This is the body of the port lamp of a toy submarine. It shines forward, stays dry inside at 15 kPa in fresh water, and takes the craft's worst knock: 70 N upward on its outer edge, 6 mm outboard of the lamp's axis at x 30.2.

Coordinates: x aft from the craft's bow, y inboard and z up from the lamp's axis; y lies along the strut, which points 35° below the craft's level, and z square to it. A strut comes from inboard and ends at y 0.6. It is 11.0 x 4.4 there with round ends, centred at x 30.2, z 0, and grows slightly toward the craft; its front corner is cut away over 6 x 4.4. Two 0.4 mm leads arrive at x 33, z -1, in a groove of the strut that is about 1.3 mm wide and open below from z -0.5. The LED is a 5 mm type, its flange's rear at x 24.9, its tip at x 16.3. A separate hood, x 13.4 to 45 and 13.6 wide, closes the top at z 4; its clips come down outside at y ±6.16, x 27.6 to 32.8, and a rib under it, x 22.6 to 23.8, comes down to z 2.5 and keeps the LED in place. Yearly: 100,000.

The body must be clear in front and strong at the strut, which points to polycarbonate, injection moulded in a polished tool with one slide for the socket.

It is a tub from x 15 to 44, radius 6 below and upright above, with walls of 1.1 mm. The socket takes the strut 5.4 mm deep, with 0.05 mm a side for cement. The 70 N acts 9.3 mm from the socket's middle. On the 5 mm of width left at full depth that is a pressure of 651 / 24 + 70 / 27 = 30 MPa, about half of what polycarbonate stands. The leads' groove takes 1.3 mm off the strut's underside, but the socket widens from 5 to 11 mm toward its mouth, which more than makes up for it. Walls of about 1.1 mm close the socket's top, sides and end, and join the tub. Below, it is solid down to the tub's outside, up to 3.7 mm thick. That bears the knock well, but it cools slowly, and sinks or holds bubbles if it is fed through the thin walls. The tool must therefore be gated into this thick spot, and the pressure held until the gate sets. The socket's front corner is cut away like the strut's, which leaves room behind the LED.

A cradle with a half bore of 5.05 mm, open above, carries the LED, the hood's rib holds it down, and a low wall backs its flange. The leads pass a 2.2 mm well for resin, 2.6 mm deep, over a 1 mm floor with one close hole.

The model, in build123d:

```python
"""Port lamp."""

import functools
import math
from build123d import *

PORT = -1
BORE_DRAFT = 0.6
CANT = 35  # the strut points this far below the craft's level
STRUT_X, STRUT_LENGTH, STRUT_THICK = 30.2, 11, 4.4
LAMP_OUT, LAMP_UP = 35.1, 1.3  # from the axis of the craft's hull to the lamp's, along and across the canted strut
LAMP_FRONT, LAMP_END, LAMP_R, LAMP_RIM, LED_BASE = 15, 44, 6, 4, 24.9
LAMP_SOCKET, TENON_BEVEL = 0.6, (6, 4.4)  # the strut runs on as a tenon to 0.6 from the lamp's axis, and its front corner is cut away for the LED
PLUG_D, PLUG_DEEP, PLUG_FLOOR, PAIR_HOLE, LAMP_WIRE_X, LAMP_WIRE_Z = 2.2, 2.6, 1, 1, 33, -1  # the lamp's leads are potted in a well, over a floor with one close hole


def sin(degrees):
    return math.sin(math.radians(degrees))


def cos(degrees):
    return math.cos(math.radians(degrees))


def tan(degrees):
    return math.tan(math.radians(degrees))


def outline(*points):
    """A closed sketch through the points; a third number rounds that corner."""
    if sum(a[0] * b[1] - b[0] * a[1] for a, b in zip(points, points[1:] + points[:1])) < 0:
        points = points[::-1]
    with BuildSketch() as sketch:
        Polygon(*[p[:2] for p in points], align=None)
        for p in points:
            if len(p) > 2:
                fillet(sketch.vertices().sort_by_distance((p[0], p[1], 0))[0], p[2])
    return sketch.sketch


def stadium(length, width, at=(0, 0), turn=0):
    with BuildSketch() as sketch:
        with Locations(at):
            SlotOverall(length, width, rotation=turn)
    return sketch.sketch


def rectangle(x0, x1, y0, y1, r=0):
    return outline(*[(x, y, r) if r else (x, y) for x, y in ((x0, y0), (x1, y0), (x1, y1), (x0, y1))])


def turned(*points):
    """An outline of (x, radius) revolved about X."""
    with BuildPart() as part:
        revolve(outline(*points), Axis.X)
    return part.part


def raised(sketch, start, end, draft=0, plane=Plane.XY):
    """The sketch extruded from one level of the plane to another, narrowing by the draft."""
    face = plane.offset(start) * sketch.face()
    with BuildPart() as part:
        extrude(face if end > start else -face, abs(end - start), taper=draft)
    return part.part


def block(x0, x1, y0, y1, z0, z1, draft=0, r=0):
    return raised(rectangle(x0, x1, y0, y1, r), z0, z1, draft)


def peg(d, a, b, draft=0):
    """A round from point a to point b, d across at a and narrowing by the draft."""
    way = Vector(b) - Vector(a)
    plane = Plane(a, z_dir=way)
    return Solid.make_cone(d / 2, d / 2 - way.length * tan(draft), way.length, plane) if draft else Solid.make_cylinder(d / 2, way.length, plane)


def flank(side):
    """Y along the strut of that side, Z across it."""
    return Rot(-side * CANT, 0, 0)


def flank_plane(side):
    """X aft and the normal outward along the strut; its Y is -side times the flank's Z."""
    return Plane((0, 0, 0), x_dir=(1, 0, 0), z_dir=(0, side * cos(CANT), -sin(CANT)))


def strut(side, play=0.0):
    """A lamp's strut with its tenon; with play, the lamp's socket for it."""
    end, front = LAMP_OUT - LAMP_SOCKET + play, STRUT_X - STRUT_LENGTH / 2 - play
    bar = raised(stadium(STRUT_LENGTH + 0.3 + 2 * play, STRUT_THICK + 0.3 + 2 * play, (STRUT_X, -side * LAMP_UP)), 20.4, end, BORE_DRAFT, flank_plane(side))
    if not play:
        bar = bar.chamfer(0.3, None, bar.edges().group_by(Axis((0, 0, 0), flank_plane(side).z_dir))[-1])
    run, rise = TENON_BEVEL
    corner = outline((front - run / 4, side * (end - 1.25 * rise)), (front + 1.25 * run, side * (end + rise / 4)), (front - run / 4, side * (end + rise / 4)))
    return bar - flank(side) * raised(corner, -5, 8)


def lamp_profile(wall):
    r = LAMP_R - wall
    return [(LAMP_FRONT + wall, 0), (LAMP_FRONT + wall + 0.3, r, 0.5), (STRUT_X + 2, r, 25), (LAMP_END - wall - 0.8, r - 1.5, 2.4 - wall), (LAMP_END - wall, 0)]


@functools.cache
def lamp_tub(wall=0.0):
    """The lamp's tub, round below and upright above its axis; with a wall, the room in it."""
    side = lamp_profile(wall)
    plan = outline(*side, *[(p[0], -p[1], p[2]) for p in side[-2:0:-1]])
    with BuildPart() as tub:
        add(turned(*side))
        split(bisect_by=Plane.XY, keep=Keep.BOTTOM)
        loft([plan.face(), Pos(STRUT_X, 0, LAMP_RIM) * (Pos(-STRUT_X, 0, 0) * plan.face()).transform_geometry(Matrix([[1.005, 0, 0, 0], [0, 1.016, 0, 0], [0, 0, 1, 0], [0, 0, 0, 1]]))], ruled=True)
    return tub.part


def lamp_socket(side):
    """Takes the strut's tenon, and the two leads in their well."""
    floor = LAMP_SOCKET - PLUG_DEEP
    with BuildPart() as socket:
        add(Pos(0, -side * LAMP_OUT, -LAMP_UP) * flank(-side) * strut(side, 0.05))
        add(peg(PLUG_D, (LAMP_WIRE_X, -side * floor, LAMP_WIRE_Z), (LAMP_WIRE_X, -side * LAMP_SOCKET, LAMP_WIRE_Z)))
        add(peg(PAIR_HOLE, (LAMP_WIRE_X, -side * (floor - PLUG_FLOOR - 0.2), LAMP_WIRE_Z), (LAMP_WIRE_X, -side * floor, LAMP_WIRE_Z)))
    return socket.part


side = PORT

with BuildPart() as lamp:
    add(lamp_tub())
    add(lamp_tub(1.1), mode=Mode.SUBTRACT)
    x0, x1, end = STRUT_X - STRUT_LENGTH / 2 - 1.2, STRUT_X + STRUT_LENGTH / 2 + 1.2, LAMP_SOCKET - 1.2
    plan = ((x0, 8), (x0, end + TENON_BEVEL[1] + 0.6), (x0 + TENON_BEVEL[0] + 0.8, end), (x1, end), (x1, 8))
    pad = raised(outline(*[(x, -side * y) for x, y in plan]), -7, STRUT_THICK / 2 + 1.2, BORE_DRAFT)  # the socket's walls
    cradle = block(LED_BASE - 2.4, LED_BASE - 1, -8, 8, -7, 0, BORE_DRAFT)
    back = block(LED_BASE, LED_BASE + 1.3, -8, 8, -7, -1.7, BORE_DRAFT)
    well = block(LAMP_WIRE_X - PLUG_D, LAMP_WIRE_X + PLUG_D, -side * (LAMP_SOCKET - PLUG_DEEP - PLUG_FLOOR - 0.07), -side * 8, -7, LAMP_WIRE_Z + PLUG_D, BORE_DRAFT)
    add(pad.fuse(cradle, back, well) & lamp_tub(0.5))
    add(peg(5.05, (LED_BASE - 3, 0, 0), (LED_BASE - 0.5, 0, 0)), mode=Mode.SUBTRACT)  # for an LED of 5 mm
    add(lamp_socket(side), mode=Mode.SUBTRACT)

result = lamp.part
```
